Behind a servo motor's rear shield, a ring-shaped housing encloses the speed sensor and carries its 12-pin socket on the outside. From the ring's front face, the shield enters with a 117 mm spigot 4 mm long and a 3 mm dowel at radius 54 mm, 90° back from the socket, whose tip lies 11 mm in; at the rear a cover enters with a 117 mm spigot 6 mm long, each spigot with a 1.5 mm O-ring, and four M5 screws on a 102 mm circle, 45° either side of the socket and opposite, clamp the ring between them. The socket has a 25.4 mm square flange, M2.5 screws 19.8 mm apart and a 20 mm body hole; the sensor needs a 99 mm diameter inside, coolant sprays the outside, and the yearly need is 3,000.

The ring must seal at both ends, locate the socket by angle and leave the sensor its room. A380 is die-cast with the parting round the middle, so the outside falls from 126 mm there to 125 mm at the ends.

Both mouths are bored to 117 mm, 5 and 6.5 mm deep, so the spigots never touch bottom before the faces meet. Each mouth has an O-ring gland 1.15 mm deep, which squeezes the 1.5 mm cord by 0.35 mm.

The socket sits on a 29 mm pad milled flat at radius 63.4 mm. Its M2.5 holes go about 6.8 mm deep. Their drill would just break through the plain wall, so a second pad inside backs the threads. That pad is 26 mm long and fits between the two bores, which takes 37.5 mm of the ring's 40 mm length.

An inner lug takes the dowel in a 3.2 mm countersunk hole, 7 mm deep. A second outer pad, 45° from the first, stays as cast.

The model, in CadQuery:

```python
"""Feedback housing."""

from math import cos, radians, sin, tan
import cadquery as cq

STOCK = 0.6
DRAFT = 1.5
LEAD = 0.5  # lead-in chamfer
PITCH = {2.5: 0.45, 3: 0.5, 4: 0.7, 5: 0.8, 6: 1, 8: 1.25, 12: 1.75}
GLAND = 1.15
GLAND_W = 2.1
NECK_D = 126
REGISTER_D, REGISTER_H, COVER_SPIGOT_H = 117, 4, 6
RING_DOWEL_R = 54
RING_DOWEL_TURN = 337.5
FEEDBACK_L = 40
PAD, PAD_R, PAD_SEAT_R, PAD_TURN, PAD_APART = 29, 64, 63.4, 67.5, 45  # the socket is on the first pad
PAD_INNER_R, PAD_INNER = 54.5, 26
SOCKET_PITCH = 19.8
SOCKET_HOLE_D = 20
SOCKET_TAP = 5.5


def polar(radius, angle):
    return radius * cos(radians(angle)), radius * sin(radians(angle))


def turned(points):
    """A round piece about the z axis, from its (radius, z) points."""
    return cq.Workplane("XZ").polyline(points).close().revolve(360, (0, 0, 0), (0, 1, 0))


def inside(contour):
    """What the lathe takes out of a bore."""
    return turned(contour + [(0, contour[-1][1]), (0, contour[0][1])])


def rib(foot, tip):
    """A drafted radial rib between two levels (z, inner radius, outer radius, width)."""
    foot_z, foot_inner, foot_outer, foot_width = foot
    tip_z, tip_inner, tip_outer, tip_width = tip
    return (
        cq.Workplane("XY", origin=(0, 0, tip_z))
        .moveTo((tip_inner + tip_outer) / 2, 0)
        .rect(tip_outer - tip_inner, tip_width)
        .workplane(offset=foot_z - tip_z)
        .moveTo((foot_inner + foot_outer) / 2, 0)
        .rect(foot_outer - foot_inner, foot_width)
        .loft(ruled=True)
    )


def tap_drill_depth(size, depth):
    return depth + 2 * PITCH[size]


def tapped(size, depth):
    """A blind tapped hole that goes down from z = 0."""
    core, bottom = (size - PITCH[size]) / 2, tap_drill_depth(size, depth)
    return turned([(0, 0), (size / 2, 0), (size / 2, -depth), (core, -depth), (core, -bottom), (0, -bottom - core * tan(radians(20)))])


def register(diameter, face, way, depth, gland=GLAND, gland_w=GLAND_W):
    """A bore for a spigot, with an O-ring gland in its mouth; way is the direction into the piece."""
    r = diameter / 2
    return [(r + gland + 0.3, face), (r + gland, face + way * 0.3), (r + gland, face + way * gland_w), (r + 0.3, face + way * gland_w),
            (r, face + way * (gland_w + 0.3)), (r, face + way * depth)]


FEEDBACK_MID = FEEDBACK_L / 2
FEEDBACK_BORES = [[(64, face)] + register(REGISTER_D, face, way, depth) + [(56.5, face + way * depth)] for face, way, depth in ((0, 1, REGISTER_H + 1), (FEEDBACK_L, -1, COVER_SPIGOT_H + 0.5))]
DOWEL_LUG_TURN, DOWEL_LUG_Z, DOWEL_HOLE_D, DOWEL_HOLE_H = RING_DOWEL_TURN - PAD_TURN, 5.5, 3.2, 7


def pad(inner, outer, width, length):
    """A pad that is drafted both ways from the parting line."""
    lean = length / 2 * tan(radians(DRAFT))
    return (
        cq.Workplane("XY", origin=((inner + outer) / 2, 0, FEEDBACK_MID - length / 2))
        .rect(outer - inner - 2 * lean, width - 2 * lean)
        .workplane(offset=length / 2)
        .rect(outer - inner, width)
        .workplane(offset=length / 2)
        .rect(outer - inner - 2 * lean, width - 2 * lean)
        .loft(ruled=True)
    )


def feedback_housing_casting():
    """The socket's pad lies on the x axis."""
    casting = turned([(NECK_D / 2 - 0.5, -STOCK), (NECK_D / 2, FEEDBACK_MID), (NECK_D / 2 - 0.5, FEEDBACK_L + STOCK),
                      (58.1, FEEDBACK_L + STOCK), (57.3, FEEDBACK_MID), (58.1, -STOCK)])
    outer_pad = pad(PAD_R - 5, PAD_R, PAD, PAD)
    lug = rib((FEEDBACK_MID, RING_DOWEL_R - 4, 60, 8), (DOWEL_LUG_Z, RING_DOWEL_R - 3.5, 60, 7))
    return (
        casting
        .union(outer_pad)
        .union(outer_pad.rotate((0, 0, 0), (0, 0, 1), PAD_APART))
        .union(pad(PAD_INNER_R, PAD_INNER_R + 6, PAD - 2, PAD_INNER))  # backs the socket's threads
        .union(lug.rotate((0, 0, 0), (0, 0, 1), DOWEL_LUG_TURN))  # takes the rear shield's dowel
    )


part = feedback_housing_casting()
for contour, end in zip(FEEDBACK_BORES, (-2, FEEDBACK_L + 2)):
    part = part.cut(inside([(contour[0][0], end)] + contour))

# the socket's seat, hole and threads
seat = cq.Workplane("YZ", origin=(PAD_SEAT_R, 0, FEEDBACK_MID))
socket_thread = tapped(2.5, SOCKET_TAP).val()
part = (
    part
    .cut(seat.rect(PAD + 2, PAD + 2).extrude(3))
    .cut(seat.circle(SOCKET_HOLE_D / 2).extrude(15, both=True))
    .cut(seat.rarray(SOCKET_PITCH, SOCKET_PITCH, 2, 2).eachpoint(lambda loc: socket_thread.moved(loc), True))
)

# the dowel's hole, from below
lug_face = cq.Workplane(cq.Plane((*polar(RING_DOWEL_R, DOWEL_LUG_TURN), DOWEL_LUG_Z), (1, 0, 0), (0, 0, -1)))
part = part.copyWorkplane(lug_face).cskHole(DOWEL_HOLE_D, DOWEL_HOLE_D + 2 * LEAD, 90, DOWEL_HOLE_H)

result = part
```
